Needed: a short shaft that joins a bevel gear to a spur gear in a robot's wrist. Each robot has two, so 3,000 a year.

Positions along the axis, from the bevel gears' apex, in mm:
- Bevel gear, 19.5 to 36, with a 1 mm setting shim behind it.
- Ball bearings 20 × 42 × 12, at 37 to 49 and 72 to 84.
- Spur gear, 84 to 104. It is fitted last, when the shaft is already in its housing, and the bearings must not take the fitting force.
- Both gears have a 20 bore with two 6 wide keyways, 180° apart, for keys 6 high and 14 long.
- A cover closes the housing at 108.

It carries 24 N m, 48 N m at peak, in both directions, and runs in grease.

All four mating parts have a 20 mm bore, so the shaft is 20 mm at both ends with one 25 mm collar from 49 to 72 mm. The bearings' inner rings rest against its two sides.

The weak section is at the key seats, each 3.5 mm deep. The 13 mm core left between them would alone see 16 × 48,000 / (π × 13³) = 111 MPa, so I use tempered 42CrMo4, turned from bar, with the seats ground. Two keys share the torque at each gear: 2,400 N on 2.5 × 14 mm, or 69 MPa.

A circlip outside each gear holds the stack against the collar. The shaft runs from 16.5 to 107 mm, which leaves metal beyond both circlip grooves and still clears the cover.

An M6 thread in the outer end takes a screw that draws the spur gear on. The pull closes within shaft and gear, and the bearings feel none of it.

CAD program (build123d, mm):

```python
"""Side shaft."""

import math
from collections import namedtuple
from build123d import *

DRAFT = 1.5
LEAD_IN = 0.8
SEAT = 0.012
BACKLASH = 0.04
PITCH = {3: 0.5, 4: 0.7, 5: 0.8, 6: 1, 8: 1.25, 10: 1.5, 12: 1.75, 16: 2, 20: 2.5, 33: 2}
Key = namedtuple("Key", "wide high long seat way turns")
KEYS = {20: Key(6, 6, 14, 3.5, 2.8, (0, 180)), 35: Key(10, 6, 18, 3.7, 2.4, (0,)), 49: Key(14, 6, 20, 4, 2.1, (0,))}
KEY_TIGHT = 0.02  # seats P9
Circlip = namedtuple("Circlip", "d groove wide thick rim")  # DIN 471 on a shaft, DIN 472 in a bore
SHAFT_CLIP = Circlip(20, 19, 1.3, 1.2, 24.2)
Holes = namedtuple("Holes", "plane spots d depth kind", defaults=["drill"])
Gear = namedtuple("Gear", "module teeth start stop")
Turned = namedtuple("Turned", "start outside bore gears", defaults=[(), ()])


def level(z, x=0, y=0):
    """Plan view: spots are (x, y), the normal points up."""
    return Plane((x, y, z), (1, 0, 0), (0, 0, 1))


def polar(r, angle, x=0, y=0):
    return x + r * math.cos(math.radians(angle)), y + r * math.sin(math.radians(angle))


def oblong(u0, u1, v0, v1):
    return [(u0, v0), (u1, v0), (u1, v1), (u0, v1)]


def clip_groove(clip, face, way=1):
    """Diameter and ends of a circlip's groove, which begins at a face."""
    return clip.groove, *sorted((face, face + way * clip.wide))


CENTRE = [(0, 0)]
WRIST_MODULE = 2
CLIP_END = 16.5
SMALL_KEY = 28
KEYED_COLLAR = 29.5  # on a gear with a bore of 20: it bears on a 6004's inner ring, and leaves a wall round the keyways
Mitre = namedtuple("Mitre", "module teeth face bore hub shoulder back recess topped", defaults=[None, None])
SMALL_MITRE = Mitre(2.5, 20, 10, 20, 32, 28, 36)
SIDE_TEETH = 48
SIDE_SHAFT = Turned(CLIP_END, [(20 + SEAT, 49), (25, 72), (20 + SEAT, 107)])
SIDE_GEAR = Turned(84, [(KEYED_COLLAR, 86), (100, 104)], [(20, 104)], [Gear(WRIST_MODULE, SIDE_TEETH, 86, 104)])
SIDE_KEYS = (SMALL_KEY, 95)


def outline(corners, r=0):
    """A polygon with round corners; a third number on a corner is its own radius."""
    with BuildSketch() as sketch:
        with BuildLine():
            turn = sum(a[0] * b[1] - a[1] * b[0] for a, b in zip(corners, [*corners[1:], corners[0]]))
            Polyline(*[corner[:2] for corner in (corners if turn > 0 else corners[::-1])], close=True)
        make_face()
        for corner in corners:
            if radius := corner[2] if len(corner) > 2 else r:
                fillet(sketch.vertices().sort_by_distance((*corner[:2], 0))[0], radius)
    return sketch.sketch


def slab(plane, corners, r, height, slope=DRAFT, edge=0, inset=0):
    """An outline, or a sketch, drawn out from a plane with draft, its far edge rounded."""
    with BuildPart() as part:
        with BuildSketch(plane):
            add(corners if isinstance(corners, Sketch) else outline(corners, r))
            if inset:
                offset(amount=-inset)
        extrude(amount=abs(height), dir=plane.z_dir * math.copysign(1, height))
        if slope:
            walls = [face for face in part.faces() if abs(face.normal_at().dot(plane.z_dir)) < 0.01]
            draft(walls, plane if height > 0 else -plane, slope)
        if edge:
            fillet(part.faces().sort_by(Axis(plane.origin, plane.z_dir * height))[-1].edges(), edge)
    return part.part


def spun(plane, profile):
    """A profile of (radius, height, corner radius) turned about a plane's normal."""
    with BuildPart() as part:
        with BuildSketch(Plane(plane.origin, plane.x_dir, -plane.y_dir)):
            add(outline(profile))
        revolve(axis=Axis(plane.origin, plane.z_dir))
    return part.part


def rod(plane, d, start, stop):
    return spun(plane, oblong(0, d / 2, start, stop))


def ring(inside, outside, start, stop):
    return spun(Plane.XY, oblong(inside / 2, outside / 2, start, stop))


def drilled(*rows):
    """The rooms of rows of holes; a tap drill goes three pitches past its thread."""
    rooms = []
    for row in rows:
        r = row.d / 2
        profile = [(0, 0), (r, 0), (r, row.depth), (0, row.depth)]
        if row.kind == "tap":
            core, floor = r - PITCH[row.d] / 2, row.depth + math.copysign(3 * PITCH[row.d], row.depth)
            profile[3:] = [(core, row.depth), (core, floor), (0, floor)]
        hole = spun(Plane.XY, profile)
        rooms += [row.plane.location * Pos(*spot) * hole for spot in row.spots]
    return rooms


def contour(start, steps, way=1):
    """(radius, z) along a stepped shaft (way 1) or bore (way -1), every outer corner chamfered."""
    points, low = [], start
    for k, (d, high) in enumerate(steps):
        r = d / 2
        drops = [way * (r - steps[n][0] / 2) if 0 <= n < len(steps) else 2 * LEAD_IN for n in (k - 1, k + 1)]
        a, b = (min(LEAD_IN, max(drop, 0) / 2) if r else 0 for drop in drops)
        points += [(r - way * a, low), (r, low + a)] if a else [(r, low)]
        points += [(r, high - b), (r - way * b, high)] if b else [(r, high)]
        low = high
    return points


def whole_bore(sizes):
    stop = sizes.outside[-1][1]
    return list(sizes.bore) if sizes.bore and sizes.bore[-1][1] == stop else [*sizes.bore, (0, stop)]


def half_tooth(module, teeth, r):
    """Half the angle, in degrees, of a 20 degree involute tooth at radius r."""
    pressure = math.radians(20)
    there = math.acos(min(1, module * teeth / 2 * math.cos(pressure) / r))
    return math.degrees((math.pi / 2 - BACKLASH / module) / teeth + math.tan(pressure) - pressure - math.tan(there) + there)


def gear_outline(module, teeth):
    """A spur gear with a tooth on +x."""
    pitch = module * teeth / 2
    root, tip = pitch - 1.25 * module, pitch + module + 0.1
    foot = max(root, pitch * math.cos(math.radians(20)))
    flank = [(r, half_tooth(module, teeth, r)) for r in (foot, (foot + tip) / 2, tip)]
    edges = []
    for k in range(teeth):
        turn = 360 * k / teeth
        rise, fall = ([polar(r, turn + way * half) for r, half in flank] for way in (-1, 1))
        before, after, following = (polar(root, turn + angle) for angle in (-flank[0][1], flank[0][1], 360 / teeth - flank[0][1]))
        edges += [Edge.make_three_point_arc(*rise), Edge.make_line(rise[2], fall[2]), Edge.make_three_point_arc(*fall[::-1]), Edge.make_line(after, following)]
        if foot > root:
            edges += [Edge.make_line(before, rise[0]), Edge.make_line(fall[0], after)]
    return Face(Wire(edges))


def key_floors(d, z):
    """The floors of the key seats at one place of a shaft."""
    return [Plane(Rot(0, 0, turn) * Plane((d / 2 - KEYS[d].seat, 0, z), (0, 0, 1), (1, 0, 0)).location) for turn in KEYS[d].turns]


def key_seats(d, z):
    half = (KEYS[d].wide - KEY_TIGHT) / 2
    end = KEYS[d].long / 2 + half
    return [slab(floor, oblong(-end, end, -half, half), half - 0.05, KEYS[d].high, 0) for floor in key_floors(d, z)]


def mitre_front(mitre):
    """From the apex to the flat inside the small end of the teeth."""
    cone = mitre.module * mitre.teeth / math.sqrt(2)
    return round((cone + 1.25 * mitre.module) * (1 - mitre.face / cone) / math.sqrt(2), 1)


def keyway_room(way):
    return slab(level(way.start), oblong(-way.high * way.both, way.high, -way.wide / 2, way.wide / 2), 0, way.stop - way.start, 0)


MITRE_CLIP = clip_groove(SHAFT_CLIP, mitre_front(SMALL_MITRE), -1)
SIDE_CLIPS = (MITRE_CLIP, clip_groove(SHAFT_CLIP, SIDE_GEAR.bore[-1][1]))
PULLER_THREAD = Holes(level(SIDE_SHAFT.outside[-1][1]), CENTRE, 6, -12, "tap")  # a screw in it draws the gear on, so that the bearings take no force
sizes = SIDE_SHAFT
keyway = None
relief = None
keys = [(SMALL_MITRE.bore, z) for z in SIDE_KEYS]
clips = SIDE_CLIPS
holes = [PULLER_THREAD]

with BuildPart() as part:
    with BuildSketch(Plane.XZ):
        add(outline(contour(sizes.start, sizes.outside) + contour(sizes.start, whole_bore(sizes), -1)[::-1]))
    revolve(axis=Axis.Z)
    for gear in sizes.gears:
        with BuildSketch(level(gear.start)):
            Circle(gear.module * (gear.teeth / 2 + 2))
            add(gear_outline(gear.module, gear.teeth), mode=Mode.SUBTRACT)
        extrude(amount=gear.stop - gear.start, mode=Mode.SUBTRACT)
    if keyway:
        add(keyway_room(keyway), mode=Mode.SUBTRACT)
    if relief:
        add(rod(Plane.XY, *relief), mode=Mode.SUBTRACT)
    if keys or holes:
        add([*(seat for key in keys for seat in key_seats(*key)), *(ring(d, d + 4, *ends) for d, *ends in clips), *drilled(*holes)], mode=Mode.SUBTRACT)

result = part.part
```
